An outboard hangs on a 50 mm plywood transom by four 1/2 in bolts. Your part sits on the inner face behind the upper two and spreads their pull.

From the centreline and the transom's top edge, the bolts are at 163.5 mm to each side and 50 down. Each may pull with 8 kN, engine weight, thrust and slams together. Two drains of 25 mm are at 270 to each side, 141 down, and must stay open; the well's sides stand at 330.

One fitter works outside the boat and can't reach the bolt heads, so they mustn't turn or fall out while the nuts are tightened. The place is often awash with sea water. We need 12 a year.

Separate washers would spread the load but let the bolts spin. One plate across both bolts lets me weld them in as studs, so they can't turn. The weld doesn't stop plate and studs from sliding back out of the transom together, so the plate is bonded to the plywood with thickened epoxy, which must set before the engine is hung. The fitter then needs only a spanner outside.

It's laser-cut from 4 mm stainless 316, which welds to stainless bolts and stands the salt. Pickling comes after welding, to take off the heat marks, which passivation alone would leave to rust; passivation follows. The plate is 387 × 50 mm, reaching 30 past each bolt. Two bolts at 8 kN press on the plywood with 16,000 / 19,350 = 0.8 MPa on average.

The holes are 13.5 mm, which gives the 12.7 mm bolts room to be set square before welding. Corners are rounded by 12 mm. The lower edge ends 75 mm below the transom's top, well above the drains.

The model, in OpenSCAD:

```openscad
// Upper backing plate.

$fn = 96;

eps = 0.01;

SIDES = [-1, 1];  // port, starboard
CLEAR_12 = 13.5;  // clearance hole

ENGINE_BOLTS = [163.5, -50];  // upper row of the BIA transom pattern: 327 apart

BACKING_T = 4;


module window(u, v, width, height, radius) {
    translate([u, v])
        offset(r = radius)
            square([width - 2 * radius, height - 2 * radius], center = true);
}


difference() {
    linear_extrude(height = BACKING_T)
        window(0, ENGINE_BOLTS[1], 2 * ENGINE_BOLTS[0] + 60, 50, 12);

    for (s = SIDES)
        translate([s * ENGINE_BOLTS[0], ENGINE_BOLTS[1], -eps])
            cylinder(d = CLEAR_12, h = BACKING_T + 2 * eps);
}
```
